This jaw of a pneumatic gripper carries the user's finger and swings 95° about its pivot. 1,000 a year.

Datum: pivot axis, jaw upright, x outward, z to the tip.
- Pivot: 7.94 × 63.5 mm hardened dowel that turns with the jaw, in bearings on both sides. The anodised cheeks stand 32.40 mm apart; total side play about 0.05 mm.
- Link: 12.6 mm wide, end radius 7 mm, on a 7.92 × 31.75 mm dowel at x 2.54, z −20.96. The dowel is fast in the jaw. The link points inward, 3° to 32° above level.
- Finger: 25.4 mm key on the outer face, 3/8-24 screws at z 45.1 and 19.7. With the jaw flat, the body covers everything up to z 9.5.
- Loads: 3.2 kN outward at z 50.8 with 8.1 kN from the link; or 5.3 kN along the jaw.
- Heel within 31 mm of the pivot. Oily dust.

Two dowels must stay tight under a load that comes and goes, and two threads must hold the finger. That asks for hardened steel: 42CrMo4, milled soft, hardened, then ground and nickel plated.

The section is 19.05 × 31.75 mm. At the lower finger screw it bends with 3,200 N × 31.1 mm / 1,009 mm³ = 99 MPa, ignoring the ribs beside the keyway. The keyway stops at z 10.8, so the finger clears the body when the jaw lies flat.

The heel is a 13 mm fork. Its roof rises inward at 35°, just steeper than the link ever points, and clears the link's end by 1.5 mm.

Only an 18 mm pad round the pivot, 0.3 mm high, rubs on each cheek. Grinding these two pads to 32.35 mm sets the play. The pivot hole grips its dowel on two 7 mm lands and is relieved between them, which eases pressing.

The model, in CadQuery:

```python
"""Jaw."""

import math
import cadquery as cq

INCH = 25.4
EDGE = 0.3  # broken edges, and the lead-in of small holes
UNF_3_8_D = 9.525
JAW_T, JAW_W, JAW_TIP, JAW_HEEL, JAW_EDGE = 0.75 * INCH, 1.25 * INCH, 2.125 * INCH, 1.1 * INCH, 0.4
KEY_W, KEY_DEPTH, KEY_L, KEY_R = 1 * INCH, 0.1 * INCH, 1.7 * INCH, 3.5  # keyway for the user's fingers
FINGER_FIRST, FINGER_PITCH = 0.35 * INCH, 1 * INCH  # 3/8-24 UNF finger screws
KEY_FILLET = 0.03 * INCH
FORK_W, FORK_ROOF = 13, 15.5
FORK_SLOPE = 35  # the roof rises inward to clear the link
HEEL_PIN_OUT, HEEL_PIN_DOWN = 0.1 * INCH, 0.825 * INCH
PAD_D = 18
PAD_H = 0.3
PAD_Y = JAW_W / 2 + PAD_H
PIVOT_PIN_D = 0.3125 * INCH
PRESS = 0.02  # holes for pressed dowels are this much under size
PIVOT_LAND, PIVOT_RELIEF_D = 7, 8.4  # the jaw grips its pin on two lands, so that pressing it in doesn't dent the cheek
LINK_PIN_D = 0.312 * INCH
FINGER_HOLES = [JAW_TIP - FINGER_FIRST - k * FINGER_PITCH for k in range(2)]


def bore(body, plane, points, d):
    """A through hole with a lead-in at each place."""
    return (
        body.copyWorkplane(cq.Workplane(plane))
        .pushPoints(points)
        .cskHole(d, d + 2 * EDGE, 90)
    )


outer = JAW_T / 2
jaw = (
    cq.Workplane("XY", origin=(0, 0, -JAW_HEEL))
    .box(JAW_T, JAW_W, JAW_HEEL + JAW_TIP, centered=(True, True, False))
    .edges()
    .chamfer(JAW_EDGE)
)

# keyway, open at the tip, and the finger screws
keyway = (
    cq.Workplane("YZ", origin=(outer, 0, JAW_TIP))
    .rect(KEY_W, 2 * KEY_L)
    .extrude(-KEY_DEPTH)
    .edges("|X")
    .fillet(KEY_R)
)
jaw = jaw.cut(keyway)
jaw = jaw.faces("|X").faces(">X[-2]").edges("not >Z").fillet(KEY_FILLET)
key_floor = cq.Plane((outer - KEY_DEPTH, 0, 0), (0, 1, 0), (1, 0, 0))
jaw = bore(jaw, key_floor, [(0, z) for z in FINGER_HOLES], UNF_3_8_D)

# fork for the link
fork = (
    cq.Workplane("XZ")
    .polyline([
        (-outer, -JAW_HEEL),
        (outer, -JAW_HEEL),
        (outer, -FORK_ROOF),
        (-outer, JAW_T * math.tan(math.radians(FORK_SLOPE)) - FORK_ROOF),
    ])
    .close()
    .extrude(FORK_W / 2, both=True)
)
jaw = jaw.cut(fork)

# thrust pads, then pivot and heel pin from either side
for side in (1, -1):
    pad = cq.Solid.makeCone(
        PAD_D / 2, PAD_D / 2 - PAD_H, PAD_H,
        cq.Vector(0, side * JAW_W / 2, 0), cq.Vector(0, side, 0),
    )
    jaw = jaw.union(cq.Workplane(obj=pad))
for side in (1, -1):
    pad_face = cq.Plane((0, side * PAD_Y, 0), (1, 0, 0), (0, side, 0))
    jaw = bore(jaw, pad_face, [(0, 0)], PIVOT_PIN_D - PRESS)
    heel_face = cq.Plane((HEEL_PIN_OUT, side * JAW_W / 2, -HEEL_PIN_DOWN), (1, 0, 0), (0, side, 0))
    jaw = bore(jaw, heel_face, [(0, 0)], LINK_PIN_D - PRESS)
relief = cq.Workplane("XZ").circle(PIVOT_RELIEF_D / 2).extrude(PAD_Y - PIVOT_LAND, both=True)
jaw = jaw.cut(relief)

result = jaw
```
